- Ties the free end of a robot's sprocket axle to its front suspension shaft, so that neither stands out unsupported.
- Datum: the sprocket's axis, and the plate's inner face.
- At the datum the 10 mm axle ends level with that face, with an M3 thread in its end.
- The shaft's axis is 97.3 mm away. A turned flange, 34 mm across, is clamped on the shaft and lies against the inner face; it has six 3.4 mm holes on a 28 mm circle. The 10 mm shaft stands 1.5 mm past the face.
- A cap of 42 mm turns about the datum, 0.6 mm inboard of the face.
- Load: about 100 N along the line between the axes.
- This is the robot's outermost side, and it scrapes along walls. It may be 5 mm thick over everything.
- 200 a year.

Scraping along walls decides the outside: nothing may stick out. The axle's screw is countersunk, and the flange's six screws come from the inner side into tapped holes. The ends are full rounds of 20 mm radius, so no corner catches.

The plate is flat, so it is laser-cut from 3 mm 5052 sheet, then tapped and countersunk. Strength doesn't set the thickness: beside the 20 mm opening and two screw holes, 14 mm of width remain, and 100 N there makes 2.3 N/mm². The threads do. Six M3 turns fit in 3 mm, and a countersunk head takes 1.7 mm of it.

The opening clears the shaft's end, which would otherwise hold the plate off its flange. At 40 mm wide the plate leaves 4.5 mm of metal outside the tapped holes.

The part in OpenSCAD (millimetres):

```openscad
// Outer plate. The origin lies midway between the two axes, on the inner face;
// the sprocket's axis is at y = -span / 2, the shaft's at y = span / 2, and +z
// points outward.

$fn = 96;

PLATE = 3.04;
M3_CLEAR = 3.4;
CSK_D = 6.8;
SPROCKET = [-242, 115.5];
OUTER_R = 20;
OUTER_BORE = 20;
OUTER_BOLTS = 28;
FRONT_PIVOT = [-145, 108];
eps = 0.01;

span = norm(SPROCKET - FRONT_PIVOT);

module outline() {
    difference() {
        hull()
            for (y = [-span / 2, span / 2])
                translate([0, y]) circle(r = OUTER_R);
        translate([0, span / 2]) {
            circle(d = OUTER_BORE);
            for (a = [0:60:300])
                rotate(a) translate([OUTER_BOLTS / 2, 0]) circle(r = 1.5);
        }
    }
}

// 90 degree countersink, with its head flush with z = 0
module countersink_hole() {
    translate([0, 0, -PLATE - eps])
        cylinder(h = PLATE + 2 * eps, d = M3_CLEAR);
    translate([0, 0, -CSK_D / 2])
        cylinder(h = CSK_D / 2 + eps, r1 = 0, r2 = CSK_D / 2 + eps);
}

difference() {
    linear_extrude(height = PLATE) outline();
    translate([0, -span / 2, PLATE]) countersink_hole();
}
```
